A thermostatic shower valve mixes by sliding one part between a hot seat and a cold seat. Design that part. Distances are along its axis from mid-travel.

1. The seats are flat faces at −8.5 (hot) and +8.5 mm (cold), both solid from 21 to 26 mm diameter.
2. It slides in a 26 mm bore that supports it only from −4 to +2.6 mm. Hot and cold must not pass each other there.
3. Cold enters at the front and must get through to the rear, where the mix forms.
4. A wax element screws in on the axis: M8 × 0.75, 5 mm long, with a 13 mm collar behind. It moves 0.2 mm/K, and the full stroke may take no more than 5 K.
5. At mid-travel each gap must pass at least 35 mm².
6. About 90 N is available to shut the hot seat against 10 bar.

Water up to 75 °C, often hard. 20,000 a year.

Five kelvin at 0.2 mm/K allows a stroke of 1 mm, so the shuttle is 16 mm long between seats 17 mm apart. Each gap is then 0.5 mm at mid-travel, about 40 mm² round the lip.

With 90 N to shut it, pressure must nearly cancel. A closed 26 mm plate would feel 531 N. Here an O-ring at the middle seals on 26 mm, and each end has a thin lip that seats from 24.9 to 25.7 mm. Only the ring between is left unbalanced: 43 mm², or 43 N at 10 bar.

It is turned from CW617N brass, 25.93 mm in diameter. A 5 mm web carries the element's thread. Six 4.2 mm holes on a 17.6 mm circle take the cold water to the rear. They total 83 mm², twice the gap, and just miss the 13 mm collar. Outside them 0.85 mm of metal remains under the O-ring groove.

CAD program (OpenSCAD, mm):

```openscad
// Shuttle. Its lips seat at nearly the diameter that its O-ring seals, so the supplies' pressures hardly push it.

$fn = 96;
eps = 0.01;

M8 = [8, 0.75];
SHUTTLE_RING = [23.5, 1.5];
GROOVE_W = [[1.5, 2], [2, 2.65]];  // by cord
SHUTTLE_D = 25.93;
SHUTTLE_L = 16;
LIP_EDGE = 0.1;
LIP_LAND = 0.4;
LIP_BORE = 23.5;
WEB_T = 5;
WATERWAY_D = 4.2;
WATERWAY_CIRCLE = 17.6;
WATERWAYS = 6;

end = SHUTTLE_L / 2;
web = WEB_T / 2;
lip = SHUTTLE_D - 2 * (LIP_EDGE + LIP_LAND);

module ring_groove(ring, middle) {
    width = lookup(ring[1], GROOVE_W);
    translate([ring[0] / 2, middle - width / 2])
        square([4, width]);
}

module half_profile() {
    polygon([
        [M8[0] / 2, 0],
        [SHUTTLE_D / 2, 0],
        [SHUTTLE_D / 2, end - LIP_EDGE],
        [SHUTTLE_D / 2 - LIP_EDGE, end],
        [lip / 2, end],
        [LIP_BORE / 2, end - 1],
        [LIP_BORE / 2, web],
        [M8[0] / 2, web],
    ]);
}

module shuttle() {
    rotate_extrude()
        difference() {
            union() {
                half_profile();
                mirror([0, 1, 0]) half_profile();
            }
            ring_groove(SHUTTLE_RING, 0);
        }
}

difference() {
    shuttle();
    for (i = [0 : WATERWAYS - 1])
        rotate([0, 0, 30 + i * 360 / WATERWAYS])
            translate([WATERWAY_CIRCLE / 2, 0, 0])
                cylinder(d = WATERWAY_D, h = WEB_T + 2 * eps, center = true);
}
```
